When a robot's column overruns its range, a steel dog under it takes the blow, and one pin must carry that force into the column. The pin stands in a 20 mm H7 hole, 42 mm deep, in the column's lower face; it passes an 18 mm thick reducer flange through a slot 25 mm wide, which it also has to keep in angle, and ends in a 20 mm hole, 16 mm deep, in the dog. The drive presses with 41 kN, and the dog must seat flat against the flange. One per robot, 300 a year.

The load crosses from dog to flange, where the pin is 20 mm thick. There 41 kN over 313 mm² is 131 MPa in shear. Heat-treated 42CrMo4 breaks at about 600 MPa, or 190 kN, so the pin survives the drive's full push more than four times over.

Three diameters are turned and ground in line. The shank, 40 mm long, is 0.04 mm oversize and pressed into the column. The 25 mm middle part rests on the column's face, which sets the depth, and fills the flange's slot with 0.03 mm taken off, so it clocks the reducer. It is 17.5 mm long, 0.5 mm less than the flange, so that the dog bears on the flange and not on the pin. The nose reaches 15 mm into the dog and slides in, so the dog can be changed.

Both inner corners have a radius of 0.5 mm, as no grinding wheel leaves them sharp. The one at the nose's root lies in the 0.5 mm between the middle part and the dog. The one at the shank's root would catch on the column's hole, which still has a square edge, and hold the pin up to 0.5 mm off the face; that would use up the whole gap above the dog. The column's designer is therefore asked for a chamfer of 0.8 mm at the hole's mouth, which reaches 0.3 mm beyond the radius.

The model, in build123d:

```python
"""Stop pin. z = 0 is the column's lower face, and z points down, toward the dog."""

import math
from collections import namedtuple
from functools import cache
from build123d import *

FRONT = (1, 0, 0)
LEFT = (0, 1, 0)
UP = (0, 0, 1)
LEAD_IN = 0.8
TIGHT = 0.04
SLIDE_FIT = 0.03
Bolts = namedtuple("Bolts", "size circle angles")
Reducer = namedtuple("Reducer", "carrier body length back hollow flange flange_from flange_to case_bolts carrier_bolts")
Profile = namedtuple("Profile", "outside bore grooves threads", defaults=((), (), ()))


def at(x=0, y=0, z=0, way=UP, across=None):
    """A place whose z axis points along way."""
    return Location(Plane((x, y, z), across or (LEFT if way[0] else FRONT), way))


def spread(count, start=0):
    return tuple(start + k * 360 / count for k in range(count))


A1_REDUCER = Reducer(290, 345, 115, 40, 92, 440, 47, 65, Bolts(12, 380, spread(16, 11.25)), Bolts(16, 240, spread(12, 15)))
KEY_PROUD = 2.5
STOP_PIN_D = 25
STOP_PIN_SHANK = 20
STOP_PIN_DEPTH = 40
STOP_PIN_NOSE = 15
STOP_PIN_ROOT = 0.5  # radius of both inner corners; a chamfer of 0.8 at the mouth of the column's hole clears it
A1_FLANGE = A1_REDUCER.flange_to - A1_REDUCER.flange_from


def half_section(*corners):
    """The sketch to revolve about z, through corners (diameter, z)."""
    with BuildSketch(Plane.XZ) as sketch:
        Polygon(*[(d / 2, z) for d, z in corners], align=None)
    return sketch.sketch


def turned(*corners):
    with BuildPart() as body:
        revolve(half_section(*corners), Axis.Z)
    return body.part


def cutters(cuts):
    """What the holes and seats take away."""
    tools = []
    for cut in cuts:
        widest = cut.d + 2 * LEAD_IN if cut.kind == "seat" else cut.countersink
        mouth = [(widest, 0), (cut.d, (cut.d - widest) / 2)] if widest else [(cut.d, 0)]
        floor = [(0, -cut.depth)]
        if cut.drilled:
            core = cut.d - cut.pitch
            floor = [(core, -cut.depth), (core, -cut.drilled), (0, -cut.drilled - core / 2 / math.tan(math.radians(cut.point / 2)))]
        tool = turned((0, 0), *mouth, (cut.d, -cut.depth), *floor)
        tools += [place * tool for place in cut.places]
    return tools


def steps(start, *lengths):
    """Corners of a stepped profile: where it starts, then (diameter, where that ends)."""
    starts = [start, *(end for _, end in lengths)]
    return [corner for (d, end), z in zip(lengths, starts) for corner in ((d, z), (d, end))]


STOP_PIN_PROFILE = Profile(steps(-STOP_PIN_DEPTH, (STOP_PIN_SHANK + TIGHT, 0), (STOP_PIN_D - SLIDE_FIT, A1_FLANGE - 0.5), (STOP_PIN_SHANK - SLIDE_FIT, A1_FLANGE + STOP_PIN_NOSE)))  # it also clocks the reducer's case


def chamfered(corners, side, through=True, size=0.6):
    """The corners with each square outer edge broken; side is 1 on an outside and -1 in a bore."""
    away = -side * 1000
    chain = [(away, corners[0][1]), *corners, (away if through else 0, corners[-1][1])]
    out = []
    for before, (d, z), after in zip(chain, chain[1:], chain[2:]):
        if before[1] == z and after[0] == d and side * (d - before[0]) > 3.5 * size:
            out += [(d - 2 * side * size, z), (d, z + size)]
        elif after[1] == z and before[0] == d and side * (d - after[0]) > 3.5 * size:
            out += [(d, z - size), (d - 2 * side * size, z)]
        else:
            out.append((d, z))
    return out


def lathe_section(profile):
    """The half section of a turned piece, with its chamfers and grooves."""
    start, end = profile.outside[0][1], profile.outside[-1][1]
    if not profile.bore:
        inside = [(0, start), (0, end)]
    elif profile.bore[-1][1] == end:
        inside = chamfered(profile.bore, -1)
    else:
        inside = [*chamfered(profile.bore, -1, through=False), (0, profile.bore[-1][1]), (0, end)]
    with BuildSketch(Plane.XZ) as section:
        Polygon(*[(d / 2, z) for d, z in chamfered(profile.outside, 1) + inside[::-1]], align=None)
        for groove in profile.grooves:
            with Locations((groove.d / 2, groove.start)):
                Rectangle(groove.d / 2, groove.end - groove.start, align=(Align.MAX if groove.inside else Align.MIN, Align.MIN), mode=Mode.SUBTRACT)
    return section.sketch


def key_place(key, d, z):
    return at(d / 2 + KEY_PROUD - key.width, 0, z, FRONT, UP)


@cache
def make_key(key):
    with BuildPart() as piece:
        with BuildSketch():
            SlotOverall(key.length, key.width)
        extrude(amount=key.width)
    return piece.part


profile = STOP_PIN_PROFILE
cuts = ()
keys = ()

with BuildPart() as piece:
    revolve(lathe_section(profile), Axis.Z)
    rims = piece.edges().filter_by(GeomType.CIRCLE).filter_by_position(Axis.Z, -1, A1_FLANGE)
    fillet(rims.filter_by(lambda edge: edge.radius < STOP_PIN_SHANK / 2 + TIGHT), STOP_PIN_ROOT)  # the roots of shank and nose
    if cuts:
        add(cutters(cuts), mode=Mode.SUBTRACT)
    for key, d, z in keys:
        add(key_place(key, d, z) * make_key(key), mode=Mode.SUBTRACT)

result = piece.part
```
